Lower half of a clamp that grips a thin aluminium tube, 25 mm across, on a spraying multicopter. Pairs of these clamps carry a motor on top of the tube and, on some arms, a landing leg underneath.

Datum: the tube's axis.

- The opposite half has M3 clearance holes 16.5 mm to each side of the axis. Its M3 × 30 screws come from above, their heads 20 mm over the axis, or 22 mm on one clamp.
- On most clamps a 4 mm plate bears on this half's underside, 18 mm below the axis. Its M3 × 10 screws come up on the same two lines.
- On some clamps an M3 × 8 screw, its head on that underside, must enter a hole in the tube's lowest point and stop it turning.
- Landing presses up to 335 N up through one clamp; the rotor's twist is 0.9 N m.
- Wet, with vibration.
- 3,400 a year.

At 3,400 a year, with one constant section, the cheapest route is to laser-cut the profile from 8 mm 6061 plate and then drill and tap it. The plate's thickness becomes the clamp's length along the tube.

The half stops 0.5 mm short of the tube's axis. With a matching half opposite, 1 mm stays open, so the screws squeeze the tube and not each other's faces.

Both side holes are tapped M3 right through. The upper screws reach at most 10 mm below the axis and the lower ones come up to 12 mm, so they share a thread without meeting. A 40 mm width leaves 2.5 mm between screw and tube and 2 mm outside. A third thread in the middle guides the locating screw through 5.5 mm of metal into the tube. Two shallow scallops lighten the back; 4.7 mm remains between them and the tube.

The part in FreeCAD (millimetres):

```python
"""Clamp saddle, drawn upside down: the tube's axis is z, and +y points down."""

import FreeCAD as App
import Part
from FreeCAD import Vector

PLATE_GAP = 36
INNER_Z = PLATE_GAP / 2
TUBE_D = 25
CLAMP_W, CLAMP_T, CLAMP_GAP, CLAMP_SCREW, CLAMP_EDGE = 40, 8, 1, 16.5, 1
SCALLOP_X, SCALLOP_R, SCALLOP_DEEP = 8.5, 5, 2.5  # lightening in a clamp's back

screw_hole = 3
saddle = True

half = Part.makeBox(CLAMP_W, INNER_Z - CLAMP_GAP / 2, CLAMP_T, Vector(-CLAMP_W / 2, CLAMP_GAP / 2, 0))
corners = [e for e in half.Edges if abs(e.CenterOfMass.z - CLAMP_T / 2) < 1e-6]
half = half.makeFillet(CLAMP_EDGE, corners)

cuts = [Part.makeCylinder(TUBE_D / 2, CLAMP_T + 2, Vector(0, 0, -1))]
for x in (SCALLOP_X, -SCALLOP_X):
    cuts.append(Part.makeCylinder(SCALLOP_R, CLAMP_T + 2, Vector(x, INNER_Z + SCALLOP_R - SCALLOP_DEEP, -1)))
for x in (CLAMP_SCREW, -CLAMP_SCREW):
    cuts.append(Part.makeCylinder(screw_hole / 2, INNER_Z + 1, Vector(x, 0, CLAMP_T / 2), Vector(0, 1, 0)))
if saddle:
    cuts.append(Part.makeCylinder(3 / 2, INNER_Z + 1, Vector(0, 0, CLAMP_T / 2), Vector(0, 1, 0)))

for tool in cuts:
    half = half.cut(tool)

result = half
Part.show(result)
```
